A rotor that is far out of balance can jump off its rollers in a balancing machine, so a steel bar hangs over each journal, and this shoe on the bar's lower end is what the journal strikes. The bar is 50 mm wide and 9.65 mm thick, its end can be set from 35.2 to 137.7 mm above the rotor's axis, and the shoe must come to just clear of any journal from 20 to 90 mm. It may be hit with 1500 N by steel running at 7.1 m/s (90 mm at 1500 rpm), must not mark the ground journal, works among metal dust, and is needed 80 times a year.

The shoe should wear, not the journal. Phenolic laminate is softer than steel and, unlike a thermoplastic, doesn't melt when it rubs at 7.1 m/s.

The height follows from the smallest journal. Its top is 10 mm above the axis, so with the bar at its lowest a 22 mm shoe leaves 35.2 - 10 - 22 = 3.2 mm. That is close enough: the journal lies between two 100 mm rollers whose axles are 103 mm apart, and would have to rise 60 - 30.8 = 29 mm to climb over one.

Two M4 screws hold it from below, 22 mm apart, which leaves solid material in the middle where the journal touches. Their heads lie 6 mm above the rubbing face, so that much can wear away before steel meets steel. Between the counterbores 14 x 12 = 168 mm² remain, and 1500 / 168 = 8.9 MPa is a light load for that section. The round journal itself touches the shoe only along a line 12 mm long. There a 20 mm journal presses with about 170 MPa (Hertz, with 7 GPa for the laminate), and the laminate bears some 250 MPa across its layers, but much less along them.

The section, 38 mm wide with 2 mm bevels on its lower edges, is the same along its length. Pieces 12 mm thick are sawn from a bevelled strip, whose layers lie parallel to the rubbing face, and then counterbored.

CAD program (FreeCAD, mm):

```python
"""Hold-down tip. Its origin is the middle of the top face, which lies against the bar's end; y points up, and z along the rotor's axis."""

import FreeCAD as App
import Part
from FreeCAD import Vector

TIP_W = 38
TIP_H = 22
TIP_T = 12
TIP_SCREW_PITCH = 22
CLEAR = {3: 3.4, 4: 4.5, 5: 5.5, 6: 6.6, 8: 9, 10: 11, 12: 13.5, 16: 17.5}
COUNTERBORE = {4: 8, 5: 10, 6: 11, 8: 15}
Y = Vector(0, 1, 0)


def pair(pitch, middle=0):
    return (middle - pitch / 2, middle + pitch / 2)


def mirrored(half):
    """A whole outline from the half that lies on the positive side."""
    return [*half, *((-x, y) for x, y in reversed(half))]


def counterbore(d, start, way, depth, sunk):
    hole = Part.makeCylinder(CLEAR[d] / 2, depth, start, way)
    return hole.fuse(Part.makeCylinder(COUNTERBORE[d] / 2, sunk, start, way))


TIP_SECTION = mirrored([(TIP_W / 2 - 2, -TIP_H), (TIP_W / 2, 2 - TIP_H), (TIP_W / 2, 0)])

corners = [Vector(x, y, -TIP_T / 2) for x, y in TIP_SECTION]
tip = Part.Face(Part.makePolygon(corners + corners[:1])).extrude(Vector(0, 0, TIP_T))
for x in pair(TIP_SCREW_PITCH):
    tip = tip.cut(counterbore(4, Vector(x, -TIP_H, 0), Y, TIP_H, TIP_H - 12))

result = tip.removeSplitter()
Part.show(result)
```
